An insulator for each end of a 480 V motor's stator stack, two a motor, 20,000 a year. It separates coil ends from iron and supports them during winding.

Datum: stack end face, on the axis; angles seen from outside the stack.
- Stack: 50 mm outside, 23 bore; nine teeth 4.1 wide, from 30° every 40°; slot floor 19.3 from the axis.
- Yoke: a 3.3 mm hole behind each tooth at radius 21.8. M3 screws use those at 30°, 150° and 270°; at the front end a 3 mm dowel needs a way at 110°. The rest are free.
- Coils: radius 12.5 to 18.9, standing 1.6 mm high inside and 3.9 outside on your part.
- Slot liners, 0.3 thick, pass through.
- Housing, earthed: 49.2 mm bore round the front insulator, 50 round the rear one.
- Rear end: 18 pins, 0.8 across, at radius 21.2, 14° either side of each tooth; board 6.6 above the stack.

Class F, later potted.

Both ends can share one mould if the part carries everything that either end needs, so it has the pin bosses and all four screw and dowel notches. I mould it in PBT-GF30 V0, which stays stiff at winding temperature.

A 2.5 mm plate follows the teeth. Its slots stay open down to the bore, so the liners run right through.

Walls 0.9 mm thick hold the coils. The outer ones rise 6.6 mm above the stack against a coil at 2.5 + 3.9 = 6.4 mm, and they carry the board. The inner ones rise 4.6 against 4.1 mm.

The pins stop 1.5 mm above the iron, in bosses 2.5 mm across.

Two pegs, 2 mm long, enter the yoke holes at 190° and 350°, which are free at both ends and 43 mm apart. One is round and locates. The other is a diamond and only stops rotation, so the distance between the holes may vary. The gate sits on the round peg's tip, free inside its hole.

The model, in FreeCAD:

```python
"""End insulator. It covers the stack's end, walls the coil ends in and carries the terminal pins; the slot liners run right through it."""

import FreeCAD as App
import Part
from FreeCAD import Vector
from math import cos, hypot, radians, sin, tan

TIE_R = 21.8
TIE_ANGLES = (30, 150, 270)
TIE_HOLE = 3.3
DOWEL_ANGLE = 70  # as seen from the motor's rear; from outside the front end it is 180 - 70 = 110
TEETH, FIRST_TOOTH = 9, 30
TOOTH_ANGLES = [FIRST_TOOTH + k * 360 / TEETH for k in range(TEETH)]
HALF_PITCH = 180 / TEETH
TOOTH_W, SLOT_FLOOR, SLOT_R = 4.1, 19.3, 0.5
PEG_L, PEG_ANGLES = 2, (190, 350)  # the round peg and the diamond peg
PEG_ROOT, PEG_TIP, PEG_DIAMOND, PEG_DRAFT = TIE_HOLE - 0.06, 3, (2.4, 4), 1  # the diamond's diagonals leave two lands of 0.5
CAP_T, CAP_D, CAP_BORE, CAP_NOTCH = 2.5, 48.4, 23.1, 3.1  # end insulator
CAP_WALL, CAP_OUTER, CAP_INNER = 0.9, (8.8, 6.6), (4, 4.6)  # width and height of its coil walls
TERMINAL, TERMINAL_FOOT, PLINTH = (0.8, 6.5), 1.5, (2.5, 2)  # pin, its foot above the stack, and its boss
TERMINAL_R, TERMINAL_ANGLE = 21.2, 14  # to each side of a tooth: pads lie 3 from housing and tie screws

ORIGIN = Vector(0, 0, 0)
UP = Vector(0, 0, 1)


def polar(radius, angle, z=0):
    return Vector(radius * cos(radians(angle)), radius * sin(radians(angle)), z)


ROUND_PEG, DIAMOND_PEG = [polar(TIE_R, a) for a in PEG_ANGLES]
TERMINALS = [polar(TERMINAL_R, a + side * TERMINAL_ANGLE, TERMINAL_FOOT) for a in TOOTH_ANGLES for side in (1, -1)]  # start and end of each coil


def rounded_rectangle(width, length, radius, z):
    x, y = width / 2 - radius, length / 2 - radius
    corners = ((x, y, 0), (-x, y, 90), (-x, -y, 180), (x, -y, 270))
    arcs = [Part.makeCircle(radius, Vector(cx, cy, z), UP, a, a + 90) for cx, cy, a in corners]
    lines = [Part.makeLine(a.Vertexes[-1].Point, b.Vertexes[0].Point) for a, b in zip(arcs, arcs[1:] + arcs[:1])]
    return Part.Wire([edge for pair in zip(arcs, lines) for edge in pair])


def slot():
    """A slot that points along x, with its mouth running on into the bore."""
    to_tooth = App.Rotation(UP, -HALF_PITCH)
    mouth, corner = [to_tooth.multVec(Vector(x, TOOTH_W / 2, 0)) for x in (CAP_BORE / 2 - 1, SLOT_FLOOR)]
    middle = Vector(SLOT_FLOOR / cos(radians(HALF_PITCH)), 0, 0)
    points = [mouth, corner, middle, Vector(corner.x, -corner.y, 0), Vector(mouth.x, -mouth.y, 0), mouth]
    prism = Part.Face(Part.makePolygon(points)).extrude(Vector(0, 0, CAP_T))
    corners = [e for e in prism.Edges if e.BoundBox.ZLength > CAP_T / 2 and e.CenterOfMass.x > CAP_BORE / 2]
    return prism.makeFillet(SLOT_R, corners)


def notch(width):
    """From the tie screws' circle out through the rim."""
    box = Part.makeBox(4, width, CAP_T, Vector(TIE_R, -width / 2, 0))
    return box.fuse(Part.makeCylinder(width / 2, CAP_T, Vector(TIE_R, 0, 0)))


def coil_wall(radius, width, height):
    """A wall across a tooth that points along x, with a draft of 0.6 degrees."""
    inset = (height - CAP_T) * tan(radians(0.6))
    foot = rounded_rectangle(CAP_WALL, width, 0.3, CAP_T)
    top = rounded_rectangle(CAP_WALL - 2 * inset, width - 2 * inset, 0.3 - inset, height)
    return Part.makeLoft([foot, top], True, True).translated(Vector(radius + CAP_WALL / 2 + 0.02, 0, 0))


def diamond(scale, z):
    x, y = [scale * size / 2 for size in PEG_DIAMOND]
    return Part.makePolygon([Vector(x, 0, z), Vector(0, y, z), Vector(-x, 0, z), Vector(0, -y, z), Vector(x, 0, z)])


def insulator_peg(relieved=False):
    """The round peg locates; the relieved one only clocks, and has room along the line between the two."""
    wide, tall = PEG_DIAMOND
    peg = Part.makeCone(PEG_TIP / 2, PEG_ROOT / 2, PEG_L, Vector(0, 0, -PEG_L))
    if relieved:
        flat = wide * tall / 2 / hypot(wide, tall)  # from the diamond's centre to its sides
        tip_scale = 1 - PEG_L * tan(radians(PEG_DRAFT)) / flat
        peg = peg.common(Part.makeLoft([diamond(tip_scale, -PEG_L), diamond(1, 0)], True, True))
    return peg


cap = Part.makeCylinder(CAP_D / 2, CAP_T).cut(Part.makeCylinder(CAP_BORE / 2, CAP_T))
cap = cap.cut([slot().rotated(ORIGIN, UP, a + HALF_PITCH) for a in TOOTH_ANGLES])
cap = cap.cut([notch(CAP_NOTCH).rotated(ORIGIN, UP, a) for a in (*TIE_ANGLES, 180 - DOWEL_ANGLE)])

added = []
for radius, (width, height) in ((SLOT_FLOOR, CAP_OUTER), (CAP_BORE / 2, CAP_INNER)):
    added += [coil_wall(radius, width, height).rotated(ORIGIN, UP, a) for a in TOOTH_ANGLES]
added += [Part.makeCylinder(PLINTH[0] / 2, CAP_T + PLINTH[1] - TERMINAL_FOOT, p) for p in TERMINALS]
added.append(insulator_peg().translated(ROUND_PEG))
added.append(insulator_peg(relieved=True).translated(DIAMOND_PEG))
cap = cap.multiFuse(added)
cap = cap.cut([Part.makeCylinder(TERMINAL[0] / 2, TERMINAL[1], p) for p in TERMINALS])

result = cap.removeSplitter()
Part.show(result)
```
